Cross member between the two arms of a lifting boom. 4 a year.

One hydraulic cylinder stands midway between the arms and pushes on a pin in each. The pins are loaded well inboard, which tries to twist the arms toward each other.

- The arms' inner faces are 750 mm apart. Each is a 25 mm steel plate, and the member is welded to both.
- Datum: the cylinder's pin axis. The member's axis is 535 mm behind and 95 mm below it, parallel to it.
- At that place the plates are about 250 mm high, with the axis near mid-height. Leave room for a weld all round.
- The cylinder pushes up to 236 kN, half on each pin, 350 mm inboard of the arm's middle. Assume that this member takes the whole moment.
- The direction of the push turns as the boom moves.
- Outdoors, mud, frequent load changes.

The moment is 118 kN × 0.35 m = 41 kN·m, and its direction turns with the boom. A round tube is equally stiff every way and has no corners where a weld could start to crack. It also keeps the arms in step when one is loaded more.

I choose S355 tube, 168 mm outside with a 12.5 mm wall. Its section modulus is 221,000 mm³, so the bending stress is 187 MPa, about half the yield. On plates 250 mm high it leaves some 40 mm above and below for the weld.

It is sawn to 746 mm, which leaves a 2 mm root gap at each face, and both ends are bevelled for the weld. Passing it through the arms would need two large holes in plates that are themselves highly stressed.

The tube isn't the weak place; its weld is, under changing load. Square ends would take only a fillet weld, which leaves the end of the wall unfused. With a 9 mm throat it would see 207 MPa at full push, and the root of a fillet stands only about half the stress range that a toe does. It would crack from the inside, where nobody sees it. So both ends have a 45° bevel down to a 1 mm root face, and with the gap they are welded with full penetration. This root is hidden too, so both seams are tested with ultrasound. Then the toe of the weld is the weak place. That seam should be checked with strain gauges on the first machine.

The part in build123d (millimetres):

```python
"""Root tube: the cross member, near the boom's root.

It is drawn along Z about its own middle. The brief's datum, the cylinder's pin axis, runs parallel to it, 535 ahead and 95 above.
"""

from build123d import *

ARMOUR = 10
LUG = 25
REAR = -930
BULKHEAD_X = 1600
STRINGER = 60
TRACK_Y = 800
BEAM_HALF = 150
CROSS_BOX = 200
ARM_Y = 450
ARM_WIDTH = 100
ARM_OUT = ARM_Y + ARM_WIDTH / 2
FORK = 128
ROCKER_TUBE = (168, 16)
HUB_LENGTH = 130
ROOT_TUBE_D = 168
TIP_TUBE_D = 139.7
DOUBLER_Y = ARM_OUT - ARM_WIDTH - LUG
WELD_GAP, WELD_LAND = 2, 1  # at each end: the root gap to the arm, and the root face that the bevel leaves
CHEEK_Y = 1050
POST_D = 30
SPINE_D = 219
TRUSS = 40
TRUSS_WALL = 4
CHORD_V = 295
TRUSS_CLEAR = CHORD_V - TRUSS / 2 - ARMOUR
ROTOR_TUBE = 127
ROTOR_WALL = 16
ROTOR_HALF = 945


def box_section(w, wall):
    with BuildSketch() as face:
        RectangleRounded(w, w, 2 * wall)
        RectangleRounded(w - 2 * wall, w - 2 * wall, wall, mode=Mode.SUBTRACT)
    return face.sketch


def tube_section(d, wall):
    with BuildSketch() as face:
        Circle(d / 2)
        Circle(d / 2 - wall, mode=Mode.SUBTRACT)
    return face.sketch


SAWN = {  # section, size, wall, length
    "stringer": ("box", STRINGER, 5, BULKHEAD_X - REAR - ARMOUR),
    "cross_member": ("box", CROSS_BOX, 16, 2 * (TRACK_Y - BEAM_HALF)),
    "root_tube": ("tube", ROOT_TUBE_D, 12.5, 2 * (DOUBLER_Y - WELD_GAP)),
    "tip_tube": ("tube", TIP_TUBE_D, 20, 2 * ARM_Y - ARM_WIDTH),
    "rocker_shaft": ("tube", *ROCKER_TUBE, 2 * (ARM_Y - FORK / 2 - HUB_LENGTH)),
    "spine_tube": ("tube", SPINE_D, 16, 2 * CHEEK_Y),
    "cover_socket": ("tube", POST_D + 12, 5, 25),
    "rotor_tube": ("tube", ROTOR_TUBE, ROTOR_WALL, 2 * ROTOR_HALF),
    "truss_post": ("box", TRUSS, TRUSS_WALL, TRUSS_CLEAR),
}
name = "root_tube"

kind, size, wall, length = SAWN[name]
with BuildPart() as part:
    extrude((box_section if kind == "box" else tube_section)(size, wall), length / 2, both=True)
    chamfer(part.edges().filter_by(GeomType.CIRCLE).sort_by(SortBy.RADIUS)[-2:], wall - WELD_LAND)  # for full-penetration welds

result = part.part
```
